A cleaning robot has a motor inside each drive wheel, and we need the fixed axle that carries wheel and motor. Measured outward from the outer face of the 5 mm chassis plate: a 25 mm shaft seal at 2 to 7 mm, a bearing of 25 mm bore at 9 to 16, the stator with its 24 mm bore at 26 to 36, and a bearing of 15 mm bore at 47 to 54. The wheel's cover closes at 55 mm. The plate has a 20.3 mm hole with flats 17.25 mm apart, and there are 25 mm free behind it. An 8 mm motor lead must get from inside the chassis to the stator's outer side. The tyre's middle, at 30.5 mm, brings up to 640 N; the motor reacts with 12 Nm at peak. Floors are wet. We make 2,000 a year.

The axle holds still, passes a cable and carries a wheel on one side only, in the wet. It is turned from 303 stainless, which cuts freely and needs no coating on its bearing seats.

An M20 x 1.5 thread goes through the plate and a 24 mm shoulder bears on its face. Two milled flats 17 mm apart take the motor's torque. A 28 mm collar from 16 to 26 mm is the stop for the inner bearing on one side and the stator on the other. The stator's seat is 24.04 mm, for a press fit.

The lead runs in a 10 mm bore and leaves through a 9 mm hole slanted at 40°, which comes out beyond the stator and nicks only the last millimetre or so of its seat. The bore ends there, so the outer bearing's seat stays solid.

Bending is worst at the plate: 640 N × 30.5 mm = 19.5 Nm. The hollow thread root has a section modulus of about 534 mm³, which gives 37 MPa and leaves room for knocks.

The model, in CadQuery:

```python
"""Axle."""

import math
import cadquery as cq

SIDES = (1, -1)  # the two flats, toward +X and -X
RIM_FLOOR = 16
AXLE_THREAD, AXLE_FLATS, AXLE_BORE, STATOR_SEAT = 20, 17, 10, (26, 36)
LEAD_HOLE = 9
LEAD_Z = 27.5
LEAD_ANGLE = 40
AXLE_SECTION = [(0, 32), (AXLE_BORE / 2, 29), (AXLE_BORE / 2, -16), (6, -17), (9, -17), (AXLE_THREAD / 2, -16), (AXLE_THREAD / 2, 0), (12, 0), (12.5, 1),
                (12.5, RIM_FLOOR), (14, RIM_FLOOR), (14, STATOR_SEAT[0]), (12.02, STATOR_SEAT[0]), (12.02, STATOR_SEAT[1]),
                (9.5, STATOR_SEAT[1] + 2.5), (9.5, 47), (7.5, 47), (7.5, 53.5), (7, 54), (0, 54)]

LEAD_EXIT = cq.Plane(
    origin=(0, 0, LEAD_Z),
    xDir=(0, 1, 0),
    normal=(-math.sin(math.radians(LEAD_ANGLE)), 0, math.cos(math.radians(LEAD_ANGLE))),
)

axle = cq.Workplane("XZ").polyline(AXLE_SECTION).close().revolve(360, (0, 0, 0), (0, 1, 0))

flats = (
    cq.Workplane("XY")
    .pushPoints([(side * (AXLE_FLATS / 2 + 12) / 2, 0) for side in SIDES])
    .rect(12 - AXLE_FLATS / 2, 20)
    .extrude(-18)
)
lead_hole = cq.Workplane(LEAD_EXIT).circle(LEAD_HOLE / 2).extrude(25)

result = axle.cut(flats).cut(lead_hole)
```
